- Endless track of a wall-climbing pool cleaner's side drive.
- Three drums of 36 mm radius on fixed axes, with no tensioner: two on the floor side, 290 mm apart, and one midway, 114.7 mm higher. The floor lies 40 mm below the two lower axes. The lower drums are the wheels, both driven in step through 32-tooth gears; the upper one idles.
- Each drum has 32 grooves, floor radius 31.4 mm, 3.2 mm wide there and opening at 11° a side.
- Across the track, from the wheels' front plane: grooves run from 3 to 28.4 mm, with a flange at either end; on the upper drum, a fixed cheek at 2.4 mm, of 33.9 mm radius, takes the place of the front flange. Guards leave room from 0 to 31 mm, and round the upper drum from 3 mm in front of that plane.
- A slide rail lies 8.8 mm above the floor between the lower drums; it must touch only when a step's edge pushes the track up.
- Pull: 27 N running, 81 N jammed. Speed up to 0.23 m/s, both ways.
- Must grip wet tile, in chlorinated water and sun.
- 50,000 a year.

With fixed axes, the track must supply its own tension, so it is an elastic TPU band. It is drawn as it lies on the drums and moulded as a round ring 4% shorter. I estimate 22 N of tension; this must be measured after soaking.

The path is 892 mm. That is exactly 123 ribs at 7.25 mm, the pitch of the 32 grooves, so there is no odd gap at the joint of the loop. The ribs are 4 mm high and taper from 3 to 1.4 mm, to enter the grooves freely. They stay 0.6 mm below the rail. Their ends are bevelled and run between the flanges with about 0.5 mm to spare, which keeps the track in line; at the upper drum's front cheek, which meets them on the bevel, it is 1.5 mm.

The band is 30 mm wide and 4.2 mm thick. Its tread has 34 repeats of slanted grooves and round-ended notches, 1.5 mm deep. The slant lets each groove meet the floor gradually. The outer edges fall away slightly. Slides in the mould form the tread.

CAD program (FreeCAD, mm):

```python
"""Track."""

import FreeCAD as App
import Part
from FreeCAD import Vector
from math import acos, cos, degrees, hypot, pi, radians, sin, tan

WHEEL_X, AXLE_Z = 145, 40
TEETH = 32
DRUM_R = 36
TRACK_FRONT, TRACK_BACK = 0.5, 30.5
TRACK_THICK, TREAD_DEPTH = 4, 1.5
TRACK_SEAT_R = DRUM_R - 0.2  # its inside lies on the middle of the drums' draft
TREAD_SECTION = [(TRACK_FRONT, 0.3), (TRACK_FRONT + 1, 0), (TRACK_BACK - 5, 0), (TRACK_BACK, 1)]  # y, and the fall of the tread's shoulders
DRUM_GROOVES = TEETH  # one groove to a tooth of the wheels' gears, so that the wheels are in step with the track however they are meshed
TRACK_RIBS, LOWER_RUN_RIBS = 123, 40
RIB_FRONT, RIB_BACK, RIB_HIGH, RIB_ROOT, RIB_TIP, RIB_BEVEL = 3.5, 27.9, 4, 3, 1.4, 0.8
RIB_PITCH = 2 * WHEEL_X / LOWER_RUN_RIBS
PITCH_R = DRUM_GROOVES * RIB_PITCH / (2 * pi)
TRACK_LENGTH = TRACK_RIBS * RIB_PITCH
RISING_RUN = (TRACK_LENGTH - 2 * pi * PITCH_R) / 2 - WHEEL_X
TRACK_SLOPE = degrees(acos(WHEEL_X / RISING_RUN))
IDLER_Z = AXLE_Z + RISING_RUN * sin(radians(TRACK_SLOPE))
TREAD_PITCHES = 34
TREAD_GROOVE, TREAD_SLANT, TREAD_FLANK = 3.8, 5.4, 35
NOTCH_HALF, FRONT_NOTCH, BACK_NOTCH = 3.1, 16, 11
WHEELS = [(-WHEEL_X, AXLE_Z), (WHEEL_X, AXLE_Z)]
DRUMS = [*WHEELS, (0, IDLER_Z)]


def slope(angle):
    return tan(radians(angle))


def triangle(r, y):
    """The outline that lies r outside the three drum axes."""
    arcs = []
    wraps = ((180 + TRACK_SLOPE, 360), (0, 180 - TRACK_SLOPE), (180 - TRACK_SLOPE, 180 + TRACK_SLOPE))
    for (x, z), (start, end) in zip(DRUMS, wraps):
        headings = [radians(a) for a in (start, (start + end) / 2, end)]
        arcs.append([Vector(x + r * sin(a), y, z - r * cos(a)) for a in headings])
    edges = []
    for arc, following in zip(arcs, arcs[1:] + arcs[:1]):
        edges.append(Part.Arc(*arc).toShape())
        edges.append(Part.LineSegment(arc[2], following[0]).toShape())
    return Part.Wire(edges)


def on_track(along, r):
    """The placement that touches the track so far along its pitch line from the middle of the lower run, r from the drum axes: y across, z outward."""
    along = (along + WHEEL_X) % TRACK_LENGTH
    corners, heading = [*DRUMS, DRUMS[0]], 0.0
    for (x0, z0), (x1, z1), wrap in zip(corners, corners[1:], (180 - TRACK_SLOPE, 2 * TRACK_SLOPE, 180 - TRACK_SLOPE)):
        run = hypot(x1 - x0, z1 - z0)
        straight = min(along, run)
        heading += min((along - straight) / PITCH_R, radians(wrap))
        along -= run + PITCH_R * radians(wrap)
        if along < 0:
            break
    outward = Vector(sin(heading), 0, -cos(heading))
    centre = Vector(x0 + (x1 - x0) * straight / run, 0, z0 + (z1 - z0) * straight / run)
    return App.Placement(centre + outward * r, App.Rotation(Vector(0, 1, 0), 180 - degrees(heading)))


def tread_groove(hand):
    """A slanted groove right across the tread."""
    floor, mouth = TREAD_GROOVE / 2 - TREAD_DEPTH * slope(TREAD_FLANK), TREAD_GROOVE / 2 + 0.3 * slope(TREAD_FLANK)
    sections = []
    for y, x in ((TRACK_FRONT - 1, hand * TREAD_SLANT / 2), (TRACK_BACK + 1, -hand * TREAD_SLANT / 2)):
        points = [
            Vector(x - floor, y, -TREAD_DEPTH),
            Vector(x + floor, y, -TREAD_DEPTH),
            Vector(x + mouth, y, 0.3),
            Vector(x - mouth, y, 0.3),
        ]
        sections.append(Part.makePolygon(points + points[:1]))
    return Part.makeLoft(sections, True)


def tread_notch(edge, deep):
    """The round-ended notch in the broad end of a tread block."""
    side = 1 if edge > TRACK_FRONT else -1
    sections = []
    for z in (-TREAD_DEPTH, 0.3):
        half = NOTCH_HALF + z * slope(TREAD_FLANK)
        ellipse = Part.Ellipse(Vector(0, edge + side * (deep + z), z), Vector(-side * half, edge, z), Vector(0, edge, z))
        sections.append(Part.Wire([ellipse.toShape()]))
    return Part.makeLoft(sections, True)


def track_rib():
    """Drives in the drums' grooves; its bevelled ends find their way between the flanges."""
    sections = []
    for z, wide, inset in ((0.5, RIB_ROOT + 0.2, -0.1), (-RIB_HIGH, RIB_TIP, RIB_BEVEL)):
        front, back = RIB_FRONT + inset, RIB_BACK - inset
        points = [
            Vector(-wide / 2, front, z),
            Vector(wide / 2, front, z),
            Vector(wide / 2, back, z),
            Vector(-wide / 2, back, z),
        ]
        sections.append(Part.makePolygon(points + points[:1]))
    return Part.makeLoft(sections, True)


def track_band(outline, place):
    """The band with its tread and ribs, along an outline."""
    outside, tooth = DRUM_R + TRACK_THICK, track_rib()
    pattern = [tread_notch(TRACK_FRONT, FRONT_NOTCH), tread_groove(-1), tread_notch(TRACK_BACK, BACK_NOTCH), tread_groove(1)]
    cuts = TREAD_PITCHES * len(pattern)
    track = Part.makeLoft([outline(outside - fall, y) for y, fall in TREAD_SECTION], True, True)
    inside = Part.Face(outline(TRACK_SEAT_R, TRACK_BACK)).extrude(Vector(0, TRACK_FRONT - TRACK_BACK, 0))
    track = track.cut(inside)
    track = track.cut([pattern[k % len(pattern)].transformed(place((k + 1.1) * TRACK_LENGTH / cuts, outside).toMatrix()) for k in range(cuts)])
    return track.fuse([tooth.transformed(place(k * RIB_PITCH, TRACK_SEAT_R).toMatrix()) for k in range(TRACK_RIBS)])


def make_track():
    """As it lies stretched over the three drums."""
    return track_band(triangle, on_track)


result = make_track()
Part.show(result)
```
